One phase of a servo motor feeds two coil circuits on opposite sides of the stator. This conductor takes the current from the supply lead to both.

- Supply lead: 6 mm² stranded copper, arriving parallel to the axis at 120° and radius 74.5 mm, to be welded on. 33 A continuous, 68 A peak.
- Coil wires: 1.8 mm, upright at radius 72.75 mm, at 128.7 and 291.3°, each taking half the current.
- An insulating comb, radius 74.8 to 76.8 mm, has gaps of 5.3 mm at the wires and 8.3 mm at the lead.
- Films of radius 77 to 87.3 mm insulate both faces, so it must be flat.
- Everything is potted after welding.
- 3,000 motors a year, one in each.

The lead arrives 8.7° from one coil wire and almost half a turn from the other. A closed ring lets the far coil's current split both ways. The short piece beside the lead then carries about 25 A, and the rest less than 10 A.

With a band 5 mm wide in 1 mm copper, that is 5 A/mm² over about 13 mm and below 2 A/mm² elsewhere. The band runs from radius 80.5 to 85.5 mm, inside the edges of the films.

At the lead I put a rounded tab 8 mm wide, broad enough to weld a 6 mm² strand flat on it. The two coil wires get forks that open to 4 mm toward the axis and narrow to 1.8 mm. Tab and forks fit the comb's gaps, which set the ring's angle.

It is laser-cut from sheet, with no die and no bend.

The model, in CadQuery:

```python
"""Bus bar W."""

import math
import cadquery as cq

TEETH = 12
STATOR_SQUEEZE = 0.09  # the housing is shrunk onto the stator's teeth, so each tooth is placed so far inward, and its coil wires with it
TOOTH_ANGLE = 360 / TEETH
WIRE_D = 1.8
WIRE_AT = (72, 11)
WINDING = "UuvVWwuUVvwW"  # phase of each tooth; a small letter is a coil connected the other way round
PAIRS = range(0, TEETH, 2)  # the coil on each of these teeth is in series with the next
BAR_R0 = 80.5
BAR_R1 = 85.5
BAR_T = 1
BAR_TAB_W = 5
FORK_TIP, FORK_SLOT, FORK_MOUTH = 69.8, WIRE_D, 4
TERMINAL_R, TERMINAL_W, TERMINAL_ANGLE = 74.5, 8, {"U": 60, "V": 90, "W": 120}


def coil_end(tooth, way):
    """The angle of a coil's start (way 1) or finish (way -1)."""
    side = math.degrees(math.atan2(WIRE_AT[1], WIRE_AT[0]))
    return tooth * TOOTH_ANGLE + way * (side if WINDING[tooth].isupper() else -side)


def bus_bar(tabs, terminal):
    """A copper ring with an open fork that each coil end is bent into."""
    wire_r, middle = math.hypot(*WIRE_AT) - STATOR_SQUEEZE, (BAR_R0 + BAR_R1) / 2
    fork = (
        cq.Workplane("XY")
        .moveTo(middle, BAR_TAB_W / 2)
        .lineTo(FORK_TIP, BAR_TAB_W / 2)
        .lineTo(FORK_TIP, FORK_MOUTH / 2)
        .lineTo(wire_r - 1, FORK_SLOT / 2)
        .lineTo(wire_r, FORK_SLOT / 2)
        .threePointArc((wire_r + FORK_SLOT / 2, 0), (wire_r, -FORK_SLOT / 2))
        .lineTo(wire_r - 1, -FORK_SLOT / 2)
        .lineTo(FORK_TIP, -FORK_MOUTH / 2)
        .lineTo(FORK_TIP, -BAR_TAB_W / 2)
        .lineTo(middle, -BAR_TAB_W / 2)
        .close()
        .extrude(BAR_T)
    )
    bar = cq.Workplane("XY").circle(BAR_R1).circle(BAR_R0).extrude(BAR_T)
    for angle in tabs:
        bar = bar.union(fork.rotate((0, 0, 0), (0, 0, 1), angle))
    # the phase lead is welded onto this tab
    lead_tab = (
        cq.Workplane("XY")
        .moveTo((TERMINAL_R + BAR_R0) / 2, 0)
        .slot2D(BAR_R0 - TERMINAL_R + TERMINAL_W, TERMINAL_W)
        .extrude(BAR_T)
    )
    return bar.union(lead_tab.rotate((0, 0, 0), (0, 0, 1), terminal))


phase = "W"

result = bus_bar([coil_end(k, 1) for k in PAIRS if WINDING[k].upper() == phase], TERMINAL_ANGLE[phase])
```
